A tilting platform of stainless tube swings on two 16 mm pins, one at each end of a cross tube 32 mm outside with a 2 mm wall. Each end needs a boss that is fixed for good to the tube and holds a pressed plain bush, 18 mm outside and 17 long with a 24 mm flange, and the two outer faces lie 471.4 mm apart. The pins must run on one line although welding pulls the frame, each side carries up to 1.8 kN, water gets everywhere, and 50 bosses a year are wanted.

The tube's 28 mm bore is too wide for the bush and its wall too thin to be bored, so a plug fills the end. Its spigot is 27.8 mm in diameter and 21.5 mm long, which guides it straight into the tube for welding.

A flange 2.5 mm thick and 32 mm across covers the tube's end. The weld runs round its rim, away from the bore, and the flange gives the bush's collar a full face to bear on.

The whole boss is 24 mm long, so the 17 mm bush is supported over its length. Under 1.8 kN the bush sees 1,800 / (16 x 17) = 6.6 MPa.

It is turned from 304 bar, to match the tube, with an undersized bore. Only after welding are both bosses reamed in one pass to 18 mm, which takes out the pull of the welds.

The part in build123d (millimetres):

```python
"""Hinge boss, drawn with its bore as reamed after welding; it is turned with a smaller one."""

import math
from build123d import *

TUBE_T = 2
HINGE_D = 32
HINGE_BOSS = 24
BOSS_FLANGE = 2.5
BOSS_BORE = 18


def sin(degrees):
    return math.sin(math.radians(degrees))


def tan(degrees):
    return math.tan(math.radians(degrees))


def outline(*corners):
    """A face through corners (x, y); (x, y, r) is rounded, (x, y, -c) chamfered, and ("via", x, y) lies on an arc between its neighbours."""
    spots = [Vector(*c[1:3]) if c[0] == "via" else Vector(*c[:2]) for c in corners]
    ends, edges = [], []
    for k, corner in enumerate(corners):
        p, size = spots[k], corner[2] if len(corner) > 2 and corner[0] != "via" else 0
        back, on = (spots[k - 1] - p).normalized(), (spots[(k + 1) % len(spots)] - p).normalized()
        half = back.get_angle(on) / 2
        cut = size / tan(half) if size > 0 else -size
        ends.append((p + back * cut, p + on * cut))
        if size > 0:
            edges.append(Edge.make_three_point_arc(ends[k][0], p + (back + on).normalized() * (size / sin(half) - size), ends[k][1]))
        elif size:
            edges.append(Edge.make_line(*ends[k]))
    for k, corner in enumerate(corners):
        if corner[0] == "via":
            edges.append(Edge.make_three_point_arc(spots[k - 1], spots[k], spots[(k + 1) % len(spots)]))
        elif corners[k - 1][0] != "via" and (ends[k][0] - ends[k - 1][1]).length > 1e-6:
            edges.append(Edge.make_line(ends[k - 1][1], ends[k][0]))
    face = Face(Wire.combine(edges)[0])
    return face if face.normal_at().Z > 0 else -face


def turn(*corners, mode=Mode.ADD):
    """Revolves corners (radius, z) about Z."""
    revolve(Plane.XZ * outline(*corners), Axis.Z, mode=mode)


with BuildPart() as boss:
    turn((BOSS_BORE / 2, 0, -0.5), (HINGE_D / 2, 0, -0.5), (HINGE_D / 2, -BOSS_FLANGE), (HINGE_D / 2 - TUBE_T - 0.1, -BOSS_FLANGE), (HINGE_D / 2 - TUBE_T - 0.1, -HINGE_BOSS, -1), (BOSS_BORE / 2, -HINGE_BOSS))

result = boss.part
```
